- Four motor cables leave a robot's elbow housing through its underside. This part closes the hole round them.
- Hole: 24 mm bore, drilled, at least 12 mm deep all round.
- Cables: one of 7 mm and three of 5 mm, side by side. Their plugs are bigger than the cables and already fitted.
- The cables don't slide here, but they shake with the arm. The part must stay put by itself and come out by hand for a cable change.
- Splashes, dust and some grease; 0 to 45 °C.
- 300 a year.

Rubber can grip both the bore and the cables, and nitrile stands the grease. At 300 a year a mould doesn't pay for so plain a shape, so I laser cut it from 6 mm sheet.

The disc is 24.75 mm across, 0.75 over its bore, and holds by that squeeze. Four holes lie on a 10 mm circle: one of 6.5 mm and three of 4.5 mm, each 0.5 mm under its cable. The thinnest rubber between two holes is 1.6 mm.

The plugs can't pass such holes. A 0.2 mm slit therefore runs from each hole straight out to the rim; the fitter opens it, lays the cable in and pushes the disc home. The bore then presses the slits shut.

The part in CadQuery (millimetres):

```python
"""Port bung."""

import math
import cadquery as cq


def polar(r, angle, centre=(0, 0)):
    return centre[0] + r * math.cos(math.radians(angle)), centre[1] + r * math.sin(math.radians(angle))


def ring(r, count, start=0, centre=(0, 0)):
    return [polar(r, start + 360 * k / count, centre) for k in range(count)]


HARNESS_PORT_D = 52
ELBOW_PORT_D = 24
PORT_LANES = list(zip((7, 5, 5, 5), ring(5, 4)))  # each cable's diameter, and the middle of its hole
BUNG_T, BUNG_OVER, BUNG_GRIP, BUNG_SLIT = 6, 1.5, 0.5, 0.2  # thickness, over a cast bore (this one is drilled, and takes half), under the cables, the slit's width

rubber = cq.Workplane("XY").circle((ELBOW_PORT_D + BUNG_OVER / 2) / 2).extrude(BUNG_T / 2, both=True)

for d, spot in PORT_LANES:
    lane = cq.Workplane(cq.Plane(origin=(*spot, 0), xDir=(*spot, 0), normal=(0, 0, 1)))
    hole = lane.circle((d - BUNG_GRIP) / 2).extrude(BUNG_T, both=True)
    slit = lane.box(HARNESS_PORT_D, BUNG_SLIT, 2 * BUNG_T, centered=(False, True, True))
    rubber = rubber.cut(hole).cut(slit)

result = rubber
```
